Each side of a transformer coil passes an earthed iron leg, and the two must stand a 4 kV test with at least 6.3 mm of creepage between them. From the coil's axis, the leg's face is at 50 mm and runs 33 mm to front and back; the bobbin's flange edges are at 49.25 mm, straight for 48 mm to front and back, and their outer faces are 74 mm apart in an iron window 75 mm high. Two walls stand on the upper flange, 34 to 35.5 mm to front and back of the axis, and their ends are 46.1 mm to each side of it. The part must go in with the coil, stay put until resin fixes it, and stand 130 °C. Two are used in a transformer, 16,000 a year.

There is only 0.75 mm between flange and leg, so this has to be a film. Polyester, 0.25 mm thick, fits there with 0.2 mm towards the flange and 0.3 mm towards the iron, so the leg doesn't scrape it as the coil goes down.

Both long edges are folded over the bobbin's flanges. The folds hold the film on the coil during assembly and cover the gap at the flange edges, lapping about 3 mm over them and ending 0.2 mm short of the walls on the upper one. In height, 74 mm of bobbin and two folds make 74.5 mm, half a millimetre less than the window.

I make it 87 mm long, so it stands 10.5 mm beyond the iron at each end, and any path round it exceeds the 6.3 mm asked. It still ends on the straight part of the flanges. The blank is cut on a steel-rule die and folded hot over a form, with an inside radius of one thickness.

The model, in FreeCAD:

```python
"""Window liner. x = 0 is its face towards the iron, 49.7 mm out from the coil's axis; y and z start at its middle, z up."""

import FreeCAD as App
import Part
from FreeCAD import Vector

BOBBIN_H = 74
LINER_T, LINER_L, LINER_FOLD, LINER_BEND = 0.25, 87, 3.4, 0.25


def rounded_block(x_min, x_max, height, radius):
    """Block centred on y and z, with its two long edges at x_max rounded."""
    block = Part.makeBox(x_max - x_min, LINER_L, height, Vector(x_min, -LINER_L / 2, -height / 2))
    edges = [e for e in block.Edges
             if abs(e.CenterOfMass.x - x_max) < 0.01 and abs(e.CenterOfMass.y) < 0.01]
    return block.makeFillet(radius, edges)


outer = rounded_block(-LINER_FOLD, 0, BOBBIN_H + 2 * LINER_T, LINER_BEND + LINER_T)
inner = rounded_block(-LINER_FOLD - 1, -LINER_T, BOBBIN_H, LINER_BEND)
liner = outer.cut(inner)

result = liner
Part.show(result)
```
